- Lifts 96 pump pistons together, and at the bottom of its stroke pushes four ejector pins.
- Datum: centre of the upper face, on which the piston heads rest.
- Pistons: 4 mm, heads 6 mm, 8 x 12 at 9 mm pitch. They must be able to shift sideways a little to find their seals.
- A yoke lies on top and presses each head down through a pad, with about 14 N. Its six M4 screws, at x 0 and ±36, y ±39, reach 7 mm below the datum.
- Ejector pins: heads 7 mm across at x ±57, y ±27, their tops 10 mm below the datum at rest. Contact must come after 2 mm of downward travel, then 6 mm more with up to 900 N.
- Upward stroke 18 mm.
- It runs between side plates 124 mm apart and covers 90 mm apart.
- Make 200 a year.

The pins set the thickness. Their heads lie 10 mm below the piston heads' seat and must be met after 2 mm, so the plate is 8 mm thick.

They set the width too: 57 + 3.5 mm is the outer edge of a pin head, so 121 mm covers all four fully and still leaves 1.5 mm to each side plate. A depth of 88 mm leaves 1 mm to each cover.

The piston holes are 4.6 mm. Each piston can float 0.3 mm every way, and its 6 mm head still bears on a ring at least 0.4 mm wide.

Pad pressure is the steady load: 96 x 14 = 1,340 N, held along two rows of screws 78 mm apart. Across a row of holes only 66 mm of metal is left, and the stress there is about 20 MPa, well within milled 6061-T6. The six threads go right through, for full engagement. The plate is anodised.

CAD program (build123d, mm):

```python
"""Drive plate. Pulls the pistons by their heads, which float 0.3 each way to find their seals.

The origin is the centre of the lower face, z up; the brief's datum, the upper face, is at z = 8.
Sizes and notes on other parts only serve the machine's list of screws, of which this plate takes the yoke screws.
"""

import itertools
import math
from collections import namedtuple
from build123d import *

UP, DOWN, FRONT, BACK, RIGHT, LEFT = (0, 0, 1), (0, 0, -1), (0, -1, 0), (0, 1, 0), (1, 0, 0), (-1, 0, 0)
STANDING, HANGING = (Align.CENTER, Align.CENTER, Align.MIN), (Align.CENTER, Align.CENTER, Align.MAX)


def pair(half, about=0):
    return [about - half, about + half]


def row(pitch, count, about=0):
    return [about + pitch * (k - (count - 1) / 2) for k in range(count)]


def about_each(half, middles):
    return [v for middle in middles for v in pair(half, middle)]


def grid(*axes):
    return list(itertools.product(*axes))


def facing(at, way):
    """A place whose z axis points that way."""
    return Plane(at, x_dir=BACK if way[0] else RIGHT, z_dir=way).location


WELLS = grid(row(9, 12), row(9, 8))
FOOT_H = 4
PLINTH_T = 15
FLOOR = FOOT_H + PLINTH_T
BODY_W, BODY_BACK = 252, 160
FACE_Y = 76
COLUMN_T = 8
COLUMN_BACK = FACE_Y + COLUMN_T
SHEET = 1.5
PLATE = 12
COVER_PLAY = 0.3
RIB_D, BRIDGE_D, RIB_X = 66, 72, BODY_W / 2 - SHEET - COVER_PLAY - PLATE / 2  # ribs, bridge and tie
RIB_Y = COLUMN_BACK + RIB_D / 2  # the ribs end short of the rear cover's bends, so that its flanges can spring
SPAN = 2 * RIB_X - PLATE
DOWEL_D = 5  # dowels square the head to the deck
Guide = namedtuple("Guide", "width height length pitch holes screw car_w car_l top gap across along thread")
LIFT_GUIDE = Guide(15, 10, 222, 40, 6, 3, 32, 42, 16, 4, 25, 20, 4)
CROSS_GUIDE = Guide(12, 8, 95, 25, 4, 3, 27, 45, 13, 3, 20, 20, 3.5)
DECK_GUIDE = Guide(24, 8.5, 694, 40, 17, 4, 40, 46, 14, 3.4, 28, 15, 3.6)
RAIL_SINK = 4.5
Motor = namedtuple("Motor", "size length pilot pilot_h holes shaft reach")
LIFT_MOTOR, PUMP_MOTOR = Motor(56.4, 110, 38.1, 1.6, 47.14, 10, 315), Motor(56.4, 90, 38.1, 1.6, 47.14, 10, 65)
DECK_MOTOR, CROSS_MOTOR = Motor(42.3, 40, 22, 2, 31, 5, 24), Motor(42.3, 34, 22, 2, 31, 8, 40)
MOTOR_EAR = 5
Nut = namedtuple("Nut", "bore body length flange thick holes screw")
NUT_10, NUT_8, BALL_NUT = Nut(10, 14, 20, 30, 5, 15.6, 4), Nut(8, 10.2, 15, 22, 3.5, 11.3, 3), Nut(10, 18, 28, 36, 5, 19.8, 4)
DECK_AT = Vector(0, 0, 84)
DECK_TRAVEL = 280
DECK_CARS = pair(44)
CHANNEL_DEPTH = 9
BUMPER_D, BUMPER_H, BUMPER_Y = 8, 6, 16
BUMPER_X = DECK_CARS[1] + DECK_TRAVEL + (DECK_GUIDE.car_l + BUMPER_D) / 2
DECK_RAIL_Z = DECK_AT.Z + CHANNEL_DEPTH
MODULE = 1
TEETH = 18
PINION_Y = 25
RACK_W = 12
RACK_H = 8
RACK_AT = Vector(0, PINION_Y + MODULE * TEETH / 2, DECK_RAIL_Z - RACK_H)
CHANNEL_BACK = RACK_AT.Y - MODULE + RACK_W
CAR_SEAT_DEPTH = 1
SADDLE_TOP = DECK_RAIL_Z - DECK_GUIDE.top + CAR_SEAT_DEPTH
SADDLE_AT = Vector(0, -6, SADDLE_TOP - PLATE)
RISER_X = 80
RISER_L = 96
RISER_TOP = SADDLE_AT.Z - CROSS_GUIDE.top
CROSS_T = 8
CROSS_AT = Vector(0, -(RISER_L + CROSS_T) / 2, FLOOR + 1)
CROSS_MOTOR_AT = Vector(-46, CROSS_AT.Y - CROSS_T / 2, 42)
LUG_AT = Vector(CROSS_MOTOR_AT.X, -28, 29)
CROSS_NUT_AT = Vector(LUG_AT.X, LUG_AT.Y - PLATE / 2, CROSS_MOTOR_AT.Z)
DRIP_T = 2
DRIP_FALL = 1
LIFT_DOWN = 62
LIFT_UP = 40
LIFT_RAIL_X, LIFT_RAIL_Z, LIFT_H = 40, 354, 122
LIFT_AT = Vector(0, COLUMN_BACK + LIFT_GUIDE.top + PLATE / 2, 304)
LIFT_CARS = pair(38.5, LIFT_AT.Z + LIFT_H / 2)
BRIDGE_AT = Vector(0, COLUMN_BACK + BRIDGE_D / 2, LIFT_AT.Z - LIFT_DOWN - PLATE)
TIE_D = 34
DUCTS = {"hood": -88, "low volts": -56, "mains": 56}
TIE_AT = Vector(0, COLUMN_BACK + TIE_D / 2, LIFT_AT.Z + LIFT_H + LIFT_UP)
NUT_BLOCK_D = 32
NUT_BLOCK_H = 30
NUT_BLOCK_AT = Vector(0, LIFT_AT.Y + (PLATE + NUT_BLOCK_D) / 2, LIFT_CARS[0] - NUT_BLOCK_H / 2)
CELL_H = 20
CELL_AT = NUT_BLOCK_AT + (0, 0, NUT_BLOCK_H)
LIFT_NUT_AT = CELL_AT + (0, 0, CELL_H)
LIFT_MOTOR_AT = Vector(0, NUT_BLOCK_AT.Y, BRIDGE_AT.Z)
HEAD_W = 124
HEAD_D = 90
BLOCK_H = 35
CHEEK_T = 6
HEAD_SHEET = 4
BLOCK_AT = Vector(0, 0, 220)
DRAW, BLOW_OUT, EJECT = 18, 2, 6
PISTON_WAY = 4.6
SEAL_AT = BLOCK_AT + (0, 0, BLOCK_H)
DRIVE_W = 121
DRIVE_D = 88
DRIVE_T = 8
YOKE_T = 18
DRIVE_AT = SEAL_AT + (0, 0, PLATE + BLOW_OUT + EJECT)
YOKE_AT = DRIVE_AT + (0, 0, DRIVE_T)
POST_H = 14
POST_AT = YOKE_AT + (0, 0, YOKE_T)
PUMP_NUT_AT = POST_AT + (0, 0, POST_H)
TOP_AT = PUMP_NUT_AT + (0, 0, BALL_NUT.length + DRAW)
PUMP_MOTOR_AT = TOP_AT + (0, 0, PLATE)
RODS = pair(45)
BUSH_FLANGE = (25, 40, 6)
BUSH_HOLES = 29
WALL = 3
LEAN = 14.5
HOOD_FACE = Plane((0, -111, 322), x_dir=RIGHT, z_dir=(0, -math.cos(math.radians(LEAN)), math.sin(math.radians(LEAN))))
SILL_X = 102
TRIM_Z = 246
LIGHT_Y = 29
BOARD_T, STANDOFF_H = 1.6, 8
CONTROLLER_HOLES = grid(row(75, 3), pair(35))
CONTROLLER = Plane((-70, COLUMN_BACK + STANDOFF_H, 142), x_dir=UP, z_dir=BACK)
LIGHT_BOARD_HOLES = grid(pair(62), [0])
LIGHT_BOARD = HOOD_FACE.shift_origin(HOOD_FACE.from_local_coords((0, LIGHT_Y, 0))).offset(5)
SUPPLY_EAR = (10, 3)
SUPPLY_AT = Plane((SPAN / 2, RIB_Y, 365), x_dir=DOWN, z_dir=LEFT)  # on the right rib, high above all liquid
INLET_AT = Vector(70, BODY_BACK, 100)
INLET_FLANGE = (50, 58, 3)
EARTH_Y, EARTH_ZS, TAG_T = 120, row(16, 4, 170), 0.8  # a screw each for the leads of inlet, supply, rear cover and column plate
COLUMN_EARTH_AT = Vector(100, COLUMN_BACK, 60)
CLIP_FOOT = 1.5
CLIP_REACH = 9
PITCH = {3: 0.5, 4: 0.7, 5: 0.8, 6: 1}
CAP, BUTTON, SUNK, TAPPING, DOWEL = "ISO4762", "ISO7380", "ISO10642", "TAPPING", "ISO2338"
Screws = namedtuple("Screws", "kind d length places")


def screws(kind, d, length, way, xs, ys, zs):
    """A pattern of screws whose heads look that way; with no way, outward to each side."""
    return Screws(kind, d, length, [facing(p, way or (RIGHT if p[0] > 0 else LEFT)) for p in grid(xs, ys, zs)])


def on_plane(kind, d, length, plane, spots):
    return Screws(kind, d, length, [plane.location * Pos(spot) for spot in spots])


def rail_holes(guide, about=0):
    return row(guide.pitch, guide.holes, about)


RIB_SIDES, CHEEK_SIDES = pair(RIB_X + PLATE / 2), pair(HEAD_W / 2 + CHEEK_T)
SCREWS = {
    "Rib screw": screws(CAP, 6, 20, DOWN, pair(RIB_X), pair(21, RIB_Y + 2), [FOOT_H + 7]),
    "Column screw": screws(SUNK, 5, 20, FRONT, pair(RIB_X), [FACE_Y], [48, 68, 290, 370, 450]),
    "Bridge screw": screws(SUNK, 5, 25, None, RIB_SIDES, row(24, 3, RIB_Y), [BRIDGE_AT.Z + PLATE / 2]),
    "Tie screw": screws(SUNK, 5, 25, None, RIB_SIDES, pair(10, TIE_AT.Y), [TIE_AT.Z + PLATE / 2]),
    "Lift rail screw": screws(CAP, 3, 12, BACK, pair(LIFT_RAIL_X), [COLUMN_BACK + LIFT_GUIDE.height - RAIL_SINK], rail_holes(LIFT_GUIDE, LIFT_RAIL_Z)),
    "Lift plate screw": screws(CAP, 3, 12, BACK, about_each(LIFT_GUIDE.across / 2, pair(LIFT_RAIL_X)), [LIFT_AT.Y + 2.5], about_each(LIFT_GUIDE.along / 2, LIFT_CARS)),
    "Nut block screw": screws(CAP, 6, 40, BACK, pair(18), [NUT_BLOCK_AT.Y + NUT_BLOCK_D / 2 - 3], pair(7.5, LIFT_CARS[0])),
    "Load cell screw": screws(CAP, 4, 35, DOWN, pair(NUT_10.holes / 2), pair(NUT_10.holes / 2, CELL_AT.Y), [NUT_BLOCK_AT.Z]),
    "Lift nut screw": screws(CAP, 4, 12, UP, pair(NUT_10.holes / 2), pair(NUT_10.holes / 2, LIFT_NUT_AT.Y), [LIFT_NUT_AT.Z + NUT_10.thick]),
    "Lift motor screw": screws(CAP, 4, 14, DOWN, pair(LIFT_MOTOR.holes / 2), pair(LIFT_MOTOR.holes / 2, LIFT_MOTOR_AT.Y), [LIFT_MOTOR_AT.Z - MOTOR_EAR]),
    "Arm screw": screws(CAP, 6, 20, None, CHEEK_SIDES, [LIFT_AT.Y], row(12, 4, sum(LIFT_CARS) / 2)),
    "Cheek screw": screws(SUNK, 5, 16, None, CHEEK_SIDES, pair(38), [SEAL_AT.Z + PLATE / 2, TOP_AT.Z + PLATE / 2]),
    "Block screw": screws(SUNK, 4, 20, UP, row(36, 3), pair(40), [SEAL_AT.Z + PLATE]),
    "Yoke screw": screws(SUNK, 4, 25, UP, row(36, 3), pair(39), [POST_AT.Z]),
    "Pump nut screw": screws(CAP, 4, 25, UP, pair(BALL_NUT.holes / 2), pair(BALL_NUT.holes / 2), [PUMP_NUT_AT.Z + BALL_NUT.thick]),
    "Pump motor screw": screws(CAP, 4, 14, UP, pair(PUMP_MOTOR.holes / 2), pair(PUMP_MOTOR.holes / 2), [PUMP_MOTOR_AT.Z + MOTOR_EAR]),
    "Bush screw": screws(CAP, 4, 14, UP, RODS, pair(BUSH_HOLES / 2), [PUMP_MOTOR_AT.Z + BUSH_FLANGE[2]]),
    "Head front screw": screws(BUTTON, 3, 10, FRONT, pair(18), [-HEAD_D / 2 - HEAD_SHEET], [SEAL_AT.Z + PLATE / 2, TOP_AT.Z + PLATE / 2]),
    "Head back screw": screws(BUTTON, 3, 10, BACK, pair(18), [HEAD_D / 2 + HEAD_SHEET], [SEAL_AT.Z + PLATE / 2, TOP_AT.Z + PLATE / 2]),
    "Riser screw": screws(CAP, 5, 20, DOWN, pair(RISER_X), pair(24), [FOOT_H + 6]),
    "Cross plate screw": screws(CAP, 5, 16, FRONT, pair(RISER_X), [CROSS_MOTOR_AT.Y], pair(9, 37)),
    "Cross rail screw": screws(CAP, 3, 8, UP, pair(RISER_X), rail_holes(CROSS_GUIDE), [RISER_TOP + CROSS_GUIDE.height - RAIL_SINK]),
    "Cross motor screw": screws(CAP, 3, 12, BACK, pair(CROSS_MOTOR.holes / 2, CROSS_MOTOR_AT.X), [-RISER_L / 2], pair(CROSS_MOTOR.holes / 2, CROSS_MOTOR_AT.Z)),
    "Cross nut screw": screws(CAP, 3, 10, FRONT, pair(NUT_8.holes / 2, CROSS_NUT_AT.X), [CROSS_NUT_AT.Y - NUT_8.thick], pair(NUT_8.holes / 2, CROSS_NUT_AT.Z)),
    "Lug screw": screws(CAP, 4, 16, UP, pair(9, LUG_AT.X), [LUG_AT.Y], [SADDLE_TOP - 4.5]),
    "Saddle screw": screws(CAP, 3, 10, UP, about_each(CROSS_GUIDE.across / 2, pair(RISER_X)), pair(CROSS_GUIDE.along / 2), [SADDLE_TOP - 5]),
    "Deck motor screw": screws(CAP, 3, 12, UP, pair(DECK_MOTOR.holes / 2), pair(DECK_MOTOR.holes / 2, PINION_Y), [SADDLE_TOP - 3.5]),
    "Deck carriage screw": screws(CAP, 3, 10, DOWN, about_each(DECK_GUIDE.along / 2, DECK_CARS), pair(DECK_GUIDE.across / 2), [SADDLE_AT.Z + 4]),
    "Deck rail screw": screws(CAP, 4, 8, DOWN, rail_holes(DECK_GUIDE), [0], [DECK_RAIL_Z - DECK_GUIDE.height + RAIL_SINK]),
    "Rack screw": screws(CAP, 3, 8, DOWN, row(138, 5), [CHANNEL_BACK - 5], [RACK_AT.Z + 4]),
    "Bumper screw": screws(BUTTON, 3, 12, DOWN, pair(BUMPER_X), [BUMPER_Y], [DECK_RAIL_Z - BUMPER_H]),
    "Drip plate screw": screws(SUNK, 3, 10, UP, pair(86), pair(40), [SADDLE_TOP + DRIP_T + DRIP_FALL]),
    "Base cover screw": screws(CAP, 4, 16, DOWN, pair(112), [-78, 56], [FOOT_H + 6]),
    "Hood screw": screws(CAP, 4, 16, BACK, pair(SILL_X), [COLUMN_BACK], [270, 517]),
    "Trim screw": screws(TAPPING, 3.5, 19, DOWN, pair(SILL_X), [-44, 54], [TRIM_Z + 7]),
    "Rear cover screw": screws(BUTTON, 3, 8, None, pair(BODY_W / 2), [90], [29, 273]),
    "Cap screw": screws(BUTTON, 3, 8, None, pair(BODY_W / 2), [90], [517]),
    "Cradle screw": on_plane(TAPPING, 3.5, 13, Plane(HOOD_FACE.offset(-WALL).origin, RIGHT, -HOOD_FACE.z_dir), grid(pair(78), [-22, -52])),
    "Light board screw": on_plane(TAPPING, 2.9, 9.5, Plane(LIGHT_BOARD.origin, RIGHT, -LIGHT_BOARD.z_dir), LIGHT_BOARD_HOLES),
    "Controller screw": on_plane(CAP, 3, 6, CONTROLLER.offset(BOARD_T), CONTROLLER_HOLES),
    "Supply screw": on_plane(CAP, 3, 10, SUPPLY_AT.offset(SUPPLY_EAR[1]), grid(pair(92), pair(20))),
    "Inlet screw": screws(SUNK, 3, 10, BACK, pair(20, INLET_AT.X), [BODY_BACK + INLET_FLANGE[2]], [INLET_AT.Z]),
    "Earth screw": screws(CAP, 4, 10, LEFT, [SPAN / 2 - TAG_T], [EARTH_Y], EARTH_ZS),
    "Column earth screw": screws(CAP, 4, 8, BACK, [COLUMN_EARTH_AT.X], [COLUMN_BACK + TAG_T], [COLUMN_EARTH_AT.Z]),
    "Head clip screw": screws(BUTTON, 3, 6, LEFT, [CHEEK_SIDES[0] - CLIP_FOOT], [24], [385]),
    "Column clip screw": screws(BUTTON, 3, 6, FRONT, [CLIP_REACH + DUCTS["hood"]], [FACE_Y - CLIP_FOOT], [430]),
    # Dowels stand on their inner ends; the left lift rail and its carriages lie against theirs
    "Rib dowel": screws(DOWEL, DOWEL_D, 20, DOWN, pair(RIB_X), [RIB_Y + 2], [FLOOR + 8]),
    "Riser dowel": screws(DOWEL, DOWEL_D, 20, DOWN, pair(RISER_X), [0], [FLOOR + 8]),
    "Rail dowel": screws(DOWEL, DOWEL_D, 10, BACK, [(LIFT_GUIDE.width + DOWEL_D) / 2 - LIFT_RAIL_X], [FACE_Y], pair(80, LIFT_RAIL_Z)),
    "Carriage dowel": screws(DOWEL, DOWEL_D, 14, FRONT, [(LIFT_GUIDE.car_w + DOWEL_D) / 2 - LIFT_RAIL_X], [LIFT_AT.Y + 4], LIFT_CARS),
    "Arm dowel": screws(DOWEL, DOWEL_D, 20, None, pair(HEAD_W / 2 - 9), [LIFT_AT.Y], LIFT_CARS),
}


def seats(at, name):
    """The places of a pattern of screws, seen from a piece that stands at `at`."""
    origin = at.location if isinstance(at, Plane) else Pos(at)
    return Locations(*(origin.inverse() * place for place in SCREWS[name].places))


def sink(d, depth):
    Cylinder(d / 2, depth, align=HANGING, mode=Mode.SUBTRACT)


def tap(at, *names, through=False):
    """Tapped holes, 1.5 pitches deeper than the screws reach."""
    for name in names:
        _, d, length, _ = SCREWS[name]
        with seats(at, name):
            sink(d, length + (10 if through else 1.5 * PITCH[d]))


def holes(spots, d, depth=None, z=0):
    with Locations(Pos(0, 0, z)), Locations(*spots):
        Hole(d / 2, depth)


with BuildPart() as plate:
    Box(DRIVE_W, DRIVE_D, DRIVE_T, align=STANDING)
    holes(WELLS, PISTON_WAY)
    tap(DRIVE_AT, "Yoke screw", through=True)

result = plate.part
```
